This part covers a motor's rear winding head, carries its three phase plugs and aligns the bulkhead behind; 1,500 are needed a year, at up to 150 °C. Measured from the stator stack's end, the winding and its links reach 19.7 mm, between 17.9 and 26.7 mm radius at the top; the bulkhead's face lies at 22 mm, its 33 mm hub reaches back to 16 mm, and its three 8.5 mm holes lie on 23.3 mm radius, the first 90° from a keyway. That keyway is 3 mm wide and reaches 29.95 mm radius in the surrounding 58.6 mm bore, with a matching notch in the stack from 28.55 mm radius; the plugs have a 5 mm foot, seat at 25 mm and are pushed into sockets, and a 1.5 mm sensor lead passes at 25.3 mm radius, 134.5° from the keyway.

Trough, pegs and key in one insulating piece call for a moulding. PPS with 40% glass bears 150 °C and stays stiff.

The outer wall, 1 mm thick, stands on the stack, so the force of plugging in goes straight into steel. The trough is 20.2 mm deep and clears the links by 0.5 mm. A short inner skirt of 33.5 mm bore shields them from the hub.

Three pegs 8.3 mm across rise 3.3 mm and enter the bulkhead's holes by 3 mm, which aligns it. Their bores are 5.42 mm, so the plugs are set in epoxy with play to line them up; a press fit could split the peg at its weld line. Below, each bore opens to 7.4 mm to guide the wire in.

A key 2.8 mm wide runs up into the keyway and down into the notch. Walls have 0.5° of draft, and the mould opens along the axis without slides.

The model, in CadQuery:

```python
"""Terminal ring."""

import math
import cadquery as cq

EDGE = 0.3  # broken edges
LEAD_IN = 0.5  # chamfer on what is pushed into a seat
STEP_D = 58.6  # the band that stops the stator on one side and the bulkhead on the other
CLOCK_W, CLOCK_TO = 3, 29.95  # keyway through the band, on +x: it clocks the stator and all behind it
STATOR_AT = 51
SHEET, SHEETS = 0.35, 260  # stacked to height under the press, within one sheet; the varnish is not drawn
STACK = SHEET * SHEETS
STATOR_END = STATOR_AT + STACK
NOTCH_ROOT = 28.55  # a notch behind one tooth lines the sheets up and takes the terminal ring's key
BULKHEAD_AT = 164
HUB_D = 33
PHASES, PHASE_ANGLE, PHASE_R = 3, 90, 23.3
LEAD_SEAL_D = 8.5
SENSOR_R, SENSOR_ANGLE = 25.3, PHASE_ANGLE + 44.5  # the thermistor's lead runs straight back here
SENSOR_WAY_D = 2.5
DRAFT = 0.5
TERMINAL_D, TERMINAL_WALL, TERMINAL_FLOOR = STEP_D - 0.2, 1, 1.5
TERMINAL_H = BULKHEAD_AT - STATOR_END - 0.3
TERMINAL_ID, TERMINAL_SKIRT = HUB_D + 0.5, 5
PEG_D, PEG_H, PEG_BORE, PEG_MOUTH = LEAD_SEAL_D - 0.2, 3.3, 5.42, 1
TAB_W, TAB_R, TAB_UP, TAB_DOWN = CLOCK_W - 0.2, (NOTCH_ROOT + 0.1, CLOCK_TO - 0.15), 12, 2.5  # its key: up in the tube's keyway, down in the stack's notch


def outline(*corners):
    """(diameter, z) points through the corners; a third number chamfers that corner."""
    points = []
    for k, (d, z, *chamfer_size) in enumerate(corners):
        if not chamfer_size:
            points.append((d, z))
            continue
        for other in (corners[k - 1], corners[(k + 1) % len(corners)]):
            share = chamfer_size[0] / math.hypot((other[0] - d) / 2, other[1] - z)
            points.append((d + (other[0] - d) * share, z + (other[1] - z) * share))
    return points


def section(*corners):
    """Half section through (diameter, z) corners, to revolve about z."""
    return cq.Workplane("XZ").polyline([(d / 2, z) for d, z in outline(*corners)]).close()


def polar(r, angle, z=0):
    return (r * math.cos(math.radians(angle)), r * math.sin(math.radians(angle)), z)


def drafted(d, rise):
    return d - 2 * rise * math.tan(math.radians(DRAFT))


TROUGH_H = TERMINAL_H - TERMINAL_FLOOR
SKIRT_AT = TROUGH_H - TERMINAL_SKIRT
SKIRT_D = TERMINAL_ID + 2 * TERMINAL_WALL
TERMINAL_INSIDE = [
    (TERMINAL_D - 2 * TERMINAL_WALL, 0),
    (drafted(TERMINAL_D - 2 * TERMINAL_WALL, TROUGH_H), TROUGH_H, EDGE),
    (drafted(SKIRT_D, -TERMINAL_SKIRT), TROUGH_H, EDGE),
    (SKIRT_D, SKIRT_AT),
]

peg = section(
    (0, 0), (PEG_D, 0), (drafted(PEG_D, PEG_H), PEG_H, LEAD_IN), (0, PEG_H)
).revolve(360, (0, 0, 0), (0, 1, 0))
pegs = (
    cq.Workplane("XY", origin=(0, 0, TERMINAL_H))
    .polarArray(PHASE_R, PHASE_ANGLE, 360, PHASES)
    .eachpoint(lambda loc: peg.val().moved(loc), useLocalCoordinates=True)
)
sensor_way = (
    cq.Workplane("XY", origin=polar(SENSOR_R, SENSOR_ANGLE, TROUGH_H))
    .circle(SENSOR_WAY_D / 2)
    .extrude(TERMINAL_FLOOR)
)
tab_up = (
    cq.Workplane("XY", origin=(sum(TAB_R) / 2, 0, 0))
    .rect(TAB_R[1] - TAB_R[0], TAB_W)
    .extrude(TAB_UP, taper=DRAFT)
)
tab_down = (
    cq.Workplane("XY", origin=(sum(TAB_R) / 2, 0, 0))
    .rect(TAB_R[1] - TAB_R[0], TAB_W)
    .extrude(-TAB_DOWN)
)
trough_floor = cq.Plane(origin=(0, 0, TROUGH_H), xDir=(1, 0, 0), normal=(0, 0, -1))

ring = (
    section(
        *TERMINAL_INSIDE,
        (TERMINAL_ID, SKIRT_AT),
        (drafted(TERMINAL_ID, SKIRT_AT - TERMINAL_H), TERMINAL_H, LEAD_IN),
        (drafted(TERMINAL_D, TERMINAL_H), TERMINAL_H, LEAD_IN),
        (TERMINAL_D, 0),
    )
    .revolve(360, (0, 0, 0), (0, 1, 0))
    .union(pegs)
    .copyWorkplane(cq.Workplane(trough_floor))
    .polarArray(PHASE_R, -PHASE_ANGLE, 360, PHASES)
    .cskHole(PEG_BORE, PEG_BORE + 2 * PEG_MOUTH, 90, depth=TERMINAL_FLOOR + PEG_H)
    .cut(sensor_way)
    .union(tab_up)
    .union(tab_down)
)

result = ring
```
